A plastic cap closes the encoder end of a servo motor and must keep out dust and water jets (IP65). This part seals the joint. Positions are from the motor's axis.

- Cap rim: 58.8 mm square. Its corners are hollowed from 19.75 mm off both centrelines, with a 5 mm radius. At mid-side the rim is 2 mm wide.
- Housing face: flat, with a 52.1 mm round opening.
- A plate 49.6 mm across stands in the joint's plane.
- Four stops, 5.2 mm across, at (±16.1, ±26.5) hold cap and housing 0.8 mm apart, with screws through them.
- A 2.6 mm peg at (−25.9, 12) crosses the joint.
- Some oil mist; 0 to 40 °C outside, warmer at the motor.
- The joint is opened for repair.
- 30,000 a year.

The stops fix the joint at 0.8 mm, so thickness sets the squeeze: a 1 mm sheet gives 20 %, whatever the screws' torque. NBR stands oil and motor warmth, and a flat ring can be cut from sheet on a steel-rule die with little tooling.

The outline follows the cap's rim, so the full 2 mm at mid-side is used. At each stop the edge steps inward round it with 0.1 mm to spare. That puts the screws outside the seal, and their holes need no sealing of their own. Between stop and housing opening at least 2.2 mm of rubber still lies on metal.

The bore is 50.4 mm, which clears the plate by 0.4 mm all round. A 3 mm hole passes the peg, which also shows the fitter which way round the gasket goes.

CAD program (FreeCAD, mm):

```python
"""Cap gasket."""

import math
import FreeCAD as App
import Part
from FreeCAD import Vector

MOUNT_PCD = 70
MOUNT_XY = MOUNT_PCD / 2 * math.cos(math.radians(45))
RELIEF_R, LOBE_R = 5, 1.5  # hollow corners for the mounting screws' heads, and the ridges beside them
TIE_X = 16.1
TIE_Y = 26.5
CAP_W = 58.8
GASKET_T = 1
GASKET_BORE = 50.4
STOP_D = 5.2
CAP_PEG_AT = (-25.9, 12)
CAP_PEG_HOLE = 3


def upright_edges(shape):
    """The edges that run through the gasket's thickness."""
    return [e for e in shape.Edges if abs(e.CenterOfMass.z - GASKET_T / 2) < 0.01]


def corner_cutters(x, y, width, radius):
    """Four square blocks with rounded corners, centred on (+-x, +-y)."""
    block = Part.makeBox(width, width, GASKET_T + 2, Vector(-width / 2, -width / 2, -1))
    uprights = [e for e in upright_edges(block) if e.Length > GASKET_T + 1.9 and abs(e.CenterOfMass.x) > 0.01
                and abs(e.CenterOfMass.y) > 0.01]
    block = block.makeFillet(radius, uprights)
    return [block.translated(Vector(sx * x, sy * y, 0)) for sx in (-1, 1) for sy in (-1, 1)]


def body_outline(width):
    """The motor's section: a square with hollow corners."""
    outline = Part.makeBox(width, width, GASKET_T, Vector(-width / 2, -width / 2, 0))
    at = MOUNT_XY + RELIEF_R
    outline = outline.cut(corner_cutters(at, at, 4 * RELIEF_R, RELIEF_R))
    lobes = [e for e in upright_edges(outline)
             if max(abs(e.CenterOfMass.x), abs(e.CenterOfMass.y)) > width / 2 - 0.01]
    return outline.makeFillet(LOBE_R, lobes)


def gasket_outline():
    outline = body_outline(CAP_W)
    return outline.cut(corner_cutters(TIE_X + 10, TIE_Y + 10, 20 + STOP_D + 0.2, STOP_D / 2 + 0.1))


bore = Part.makeCylinder(GASKET_BORE / 2, GASKET_T + 2, Vector(0, 0, -1))
peg_hole = Part.makeCylinder(CAP_PEG_HOLE / 2, GASKET_T + 2, Vector(*CAP_PEG_AT, -1))
gasket = gasket_outline().cut([bore, peg_hole])

result = gasket
Part.show(result)
```
